- Carries oil along a grapple's cylinder, from a valve pad near its base to a socket at its rod end. It must not fail when a hose does.
- Datum: the barrel's axis; the barrel is 146.05 mm across.
- Pad and socket face each other, 238.1 mm apart. Each has a round seat, 16 mm across and 6 mm deep, 86 mm from the barrel's axis, with a 12 mm way behind it.
- Oil: 350 bar; up to 80 L/min when the shells open. With the rod side shut in, pressure can reach 530 bar.
- Knocks from rubble, vibration, rain.
- 150 a year.

A straight run between two seats in line needs no bends or fittings. I saw a length of seamless hydraulic tube, 15.875 mm outside with a 2.4 mm wall, and weld it into both blocks. It can't chafe or work loose as a hose can.

At 350 bar the inner wall sees about 101 MPa, and at 530 bar about 154 MPa, well inside S355. The 11.1 mm bore passes 80 L/min at 13.8 m/s. That is fast, but the run is only a quarter of a metre and the ways at its ends are hardly wider.

The length is 250.1 mm, which fills both 6 mm seats. The tube enters them with 0.125 mm to spare on the diameter, so it centres itself for the fillet welds. Slide pad and socket onto its ends and weld them to it before they go on the barrel: once both are fixed there, 238.1 mm apart, the tube can't go in. It lies 5 mm clear of the barrel.

CAD program (build123d, mm):

```python
"""Transfer pipe, drawn about its own axis, z, with its middle at z = 0. The barrel's axis runs parallel, 86 mm away."""

from build123d import *

BASE_PORT = 91
ROD_PORT = 382
VALVE_PAD = (50, 57.15)
PIPE_PORT = 115
PORT_SOCKET = 31.75
PAD_MIDDLE = (BASE_PORT + PIPE_PORT) / 2
PIPE_D = 15.875
PIPE_WALL = 2.4
PIPE_SEAT = 6


def lathe_section(*points):
    """Half the section of a round piece, from (diameter, z) points."""
    return Face(Wire.make_polygon([(d / 2, 0, z) for d, z in points]))


def ring_section(bore, outside, z0, z1):
    return lathe_section((bore, z0), (outside, z0), (outside, z1), (bore, z1))


PIPE_FROM, PIPE_TO = PAD_MIDDLE + VALVE_PAD[0] / 2 - PIPE_SEAT, ROD_PORT - PORT_SOCKET / 2 + PIPE_SEAT

with BuildPart() as pipe:
    revolve(ring_section(PIPE_D - 2 * PIPE_WALL, PIPE_D, (PIPE_FROM - PIPE_TO) / 2, (PIPE_TO - PIPE_FROM) / 2))

result = pipe.part
```
